A pressure-setting knob has an open recess in its outer end. We need a cover that closes it flush, stays put when a hand presses or turns the knob, and comes out with a small screwdriver.

Depths are from the knob's rim. The recess is 42.5 mm in diameter at the rim and 42.2 mm at its floor, 15 mm down. The floor is 2.5 mm thick and has two opposite windows, each 2.5 mm radially by 8.8 mm wide at the floor's underside and 0.09 mm less both ways at its top, centred 17.6 mm from the axis.

In the middle, a 25 mm boss rises to 10 mm depth, a lock nut (18.5 mm over corners) to 5 mm and a screw to 3.5 mm. Below the floor, a fixed 32.6 mm neck comes up to 19 mm depth at full setting, inside a 41.8 mm bore.

It is used indoors at -30 to +74 °C; we need 1,500 a year.

Flush, firm under a thumb, yet removable: that suggests a disc on legs with snap hooks, injection-moulded in ABS as one piece.

The disc is 42.1 mm across, 0.2 mm clear of the rim all round, and 2.5 mm thick, which leaves 1 mm over the screw. Four legs stand on the recess floor and take the push. They are 12 mm wide, so the two above the windows still rest on the floor at both sides.

Those two continue through as 8 mm hooks, which bend in 0.64 mm to pass. Over 15.6 mm of leg, up to 1.56 mm thick, the strain is 1.5 x 1.56 x 0.64 / 15.6² = 0.6%, which ABS takes repeatedly. The barb's upper face slopes at 45 degrees, so it bears on the window's edge without play and slides out when pried. 

A 4 x 1 mm notch in the disc's edge admits the screwdriver. The hooks clear the neck by about 1 mm.

CAD program (CadQuery, mm):

```python
"""Knob cover. Four legs stand on the knob's web; two of them go on through it as hooks."""

import math

import cadquery as cq

INSERT_END_L = 1.5
BONNET_Z = 98
KNOB_TRAVEL = 8
KNOB_Z = 76
KNOB_H = 49
COVER_D = 42.5
WEB_T = 2.5
DRAFT = 0.6
MOULD_FILLET = 0.6
COVER_T, COVER_GAP, LEG_R, LEG_W, LEG_T, HOOK_W, BARB = 2.5, 0.2, 18, 12, 1.3, 8, 0.8
PRY_W, PRY_DEPTH, PRY_TURN = 4, 1, 45  # notch for a screwdriver
KNOB_INSERT_Z = BONNET_Z + KNOB_TRAVEL - KNOB_Z
WEB_Z = KNOB_INSERT_Z + INSERT_END_L
COVER_H = KNOB_H - WEB_Z - WEB_T

inner, outer, catch = LEG_R - LEG_T / 2, LEG_R + LEG_T / 2, COVER_GAP - COVER_H - WEB_T
hook = (
    cq.Workplane("XZ")
    .polyline([
        (inner, -COVER_H),
        (inner + 0.1, catch - 4 * BARB),
        (outer - 0.3, catch - 4 * BARB),
        (outer + BARB, catch - BARB),
        (outer, catch),
        (outer, -COVER_H),
    ])
    .close()
    .extrude(HOOK_W / 2, both=True)
)

# The notch is widest at the underside of the cover.
notch_grow = COVER_T * math.tan(math.radians(DRAFT))
notch_section = (
    cq.Sketch()
    .rect(2 * (PRY_DEPTH + notch_grow), PRY_W + 2 * notch_grow)
    .vertices()
    .fillet(MOULD_FILLET + notch_grow)
)
notch = (
    cq.Workplane("XY", origin=(0, 0, -COVER_T))
    .center(COVER_D / 2 - COVER_GAP, 0)
    .placeSketch(notch_section)
    .extrude(COVER_T, taper=DRAFT)
    .rotate((0, 0, 0), (0, 0, 1), PRY_TURN)
)

# The legs narrow from the cover down to LEG_T x LEG_W at their feet.
leg_grow = (COVER_H - COVER_T) * math.tan(math.radians(DRAFT))
legs = (
    cq.Workplane(cq.Plane(origin=(0, 0, -COVER_T), xDir=(1, 0, 0), normal=(0, 0, -1)))
    .polarArray(LEG_R, 0, 360, 4)
    .rect(LEG_T + 2 * leg_grow, LEG_W + 2 * leg_grow)
    .extrude(COVER_H - COVER_T, taper=DRAFT)
)

cover = (
    cq.Workplane("XY")
    .circle(COVER_D / 2 - COVER_GAP)
    .extrude(-COVER_T)
    .cut(notch)
    .union(legs)
    .union(hook.rotate((0, 0, 0), (0, 0, 1), 90))
    .union(hook.rotate((0, 0, 0), (0, 0, 1), 270))
)

result = cover
```
